Design the fixed ring gear of an 8:1 planetary stage whose sun has 12 teeth. Module is 0.4, pressure angle 20°. It holds 40.3 N·m for half a second, in grease.

From its front face:
- Three 38-tooth planets (shift -0.165, tips 15.87 mm), centred 10.2 mm off the axis, lie from 0.3 to 10.3.
- A ball bearing's outer ring, 37 mm outside and 35 inside, leans on the front face.
- A second bearing, 37 mm outside and 4 wide, has to be carried from 10.6 to 14.6 and stopped against moving forward.
- The aluminium housing's bore is 41 mm. Four hardened 2.5 mm pins lie half in its wall, on a 41 mm circle 90° apart, and reach back to 5.7.
- The next part begins at 14.7.

The gear slides in from behind. Annual quantity is 1,500.

Eight to one with a 12-tooth sun needs 7 × 12 = 84 teeth. A shift of +3.11 puts them on the planets' circle, with roots at 36.47 mm and a bore of 34.7.

The rear bearing's seat is 37 mm, wider than the roots. The broach runs out into it, and the ends of the teeth form the bearing's stop. One piece thus spaces both bearings.

Four half-round grooves, 2.52 mm wide and 5.9 long, drop over the pins. Each takes 40,300/(4 × 20.5) = 491 N, about 73 MPa on its flank. Between groove and tooth roots 1.0 mm of steel remains. The outside is 40.98 mm, which leaves play for retaining compound.

An internal mesh presses less hard than the sun's, so 42CrMo4 tempered to 32 HRC serves. It is turned from tempered tube, grooved and broached, with no later hardening to distort the thin ring. Outside and bearing seat are ground.

CAD program (FreeCAD, mm):

```python
"""Output ring gear."""

import math
import FreeCAD as App
import Part
from FreeCAD import Vector

SLIP = 0.04  # the profile of the tooth gaps starts this much inside the bore, on the diameter
BOND = 0.02  # play for retaining compound
LEAD_IN = 0.3
EDGE = 0.15
RING_SEAT = 41
FRONT_KEYS = dict(d=2.5, length=12, proud=2.3, count=4)  # m6 pins on the seam of housing and ring gear; proud is their reach in front of the front bearing
KEY_PLAY = 0.02
KEY_END = 0.2
MAIN_D, MAIN_W = 37, 4  # 6706
AXLE_PCD = 20.4
MODULE, PRESSURE_ANGLE = 0.4, 20
PLANET_TEETH = 38
RING_TEETH = 84
PLANET_SHIFT = -0.165
RING_SHIFT = 3.11
RING_THINNING = 0.01  # off each tooth of a ring gear; the small suns keep their full thickness
PLANET_D = MODULE * (PLANET_TEETH + 2 + 2 * PLANET_SHIFT)
RING_ROOT = AXLE_PCD + PLANET_D + MODULE / 2
RING_BORE = 34.7
OUTPUT_FACE = 10
SHIM_T = 0.2
END_PLAY = 0.1
PLANET_SIDE = SHIM_T + END_PLAY
OUTPUT_POST = OUTPUT_FACE + 2 * PLANET_SIDE
OUTPUT_RING_L = OUTPUT_POST + MAIN_W
OUTPUT_RING = (
    [(RING_SEAT - BOND, 0, LEAD_IN), (RING_SEAT - BOND, OUTPUT_RING_L, LEAD_IN)],
    [(RING_BORE, 0, EDGE), (RING_BORE, OUTPUT_POST), (MAIN_D, OUTPUT_POST), (MAIN_D, OUTPUT_RING_L, LEAD_IN)])
ORIGIN, AXIS = Vector(0, 0, 0), Vector(0, 0, 1)


def polar(radius, angle):
    return Vector(radius * math.cos(math.radians(angle)), radius * math.sin(math.radians(angle)), 0)


def spaced(count, first=0):
    return [first + k * 360 / count for k in range(count)]


def chamfered(outline):
    """Outside and inside as points (radius, z), with the chamfers cut."""
    outside, inside = outline
    loop = outside + inside[::-1]
    spots = [Vector(corner[0] / 2, corner[1], 0) for corner in loop]
    sides = [], []
    for k, (corner, spot) in enumerate(zip(loop, spots)):
        neighbours = spots[k - 1], spots[(k + 1) % len(loop)]
        cut = [spot + (other - spot).normalize() * corner[2] for other in neighbours] if corner[2:] else [spot]
        sides[k >= len(outside)].extend((p.x, p.y) for p in cut)
    return sides[0], sides[1][::-1]


def half_section(outline):
    outside, inside = chamfered(outline)
    points = [Vector(r, 0, z) for r, z in outside + inside[::-1]]
    return Part.Face(Part.makePolygon(points + points[:1]))


def flank(teeth, shift, thinning, root_d, tip_d):
    """An involute flank from root to tip, as (radius, degrees from the tooth's middle)."""
    alpha = math.radians(PRESSURE_ANGLE)
    base = MODULE * teeth / 2 * math.cos(alpha)
    half = (math.pi / 2 + 2 * shift * math.tan(alpha) - thinning / MODULE) / teeth + math.tan(alpha) - alpha
    radii = [(root_d + (tip_d - root_d) * k / 5) / 2 for k in range(6)]
    rolls = [math.acos(min(base / r, 1)) for r in radii]
    return [(r, math.degrees(half - math.tan(a) + a)) for r, a in zip(radii, rolls)]


RING_FLANK = flank(RING_TEETH, RING_SHIFT, -RING_THINNING, RING_BORE - SLIP, RING_ROOT)  # of the gaps


def spline(points):
    curve = Part.BSplineCurve()
    curve.interpolate(points)
    return curve.toShape()


def toothed(teeth, side):
    """A gear's outline, with a tooth on +x."""
    (root, at_root), (tip, at_tip) = side[0], side[-1]
    tooth = [spline([polar(r, -off) for r, off in side]),
             Part.Arc(polar(tip, -at_tip), polar(tip, 0), polar(tip, at_tip)).toShape(),
             spline([polar(r, off) for r, off in side[::-1]]),
             Part.Arc(polar(root, at_root), polar(root, 180 / teeth), polar(root, 360 / teeth - at_root)).toShape()]
    return Part.Face(Part.Wire([edge.rotated(ORIGIN, AXIS, angle) for angle in spaced(teeth) for edge in tooth]))


def key_groove(keys):
    """Its width and length in the ring gear."""
    return keys["d"] + KEY_PLAY, keys["length"] - keys["proud"] - MAIN_W + KEY_END


outline = OUTPUT_RING
face = OUTPUT_POST
keys = FRONT_KEYS

width, length = key_groove(keys)
gear = half_section(outline).revolve(ORIGIN, AXIS, 360)
gear = gear.cut(toothed(RING_TEETH, RING_FLANK).extrude(Vector(0, 0, face)))
groove = Part.makeCylinder(width / 2, length, Vector(RING_SEAT / 2, 0, 0))
gear = gear.cut([groove.rotated(ORIGIN, AXIS, angle) for angle in spaced(keys["count"])])

result = gear
Part.show(result)
```
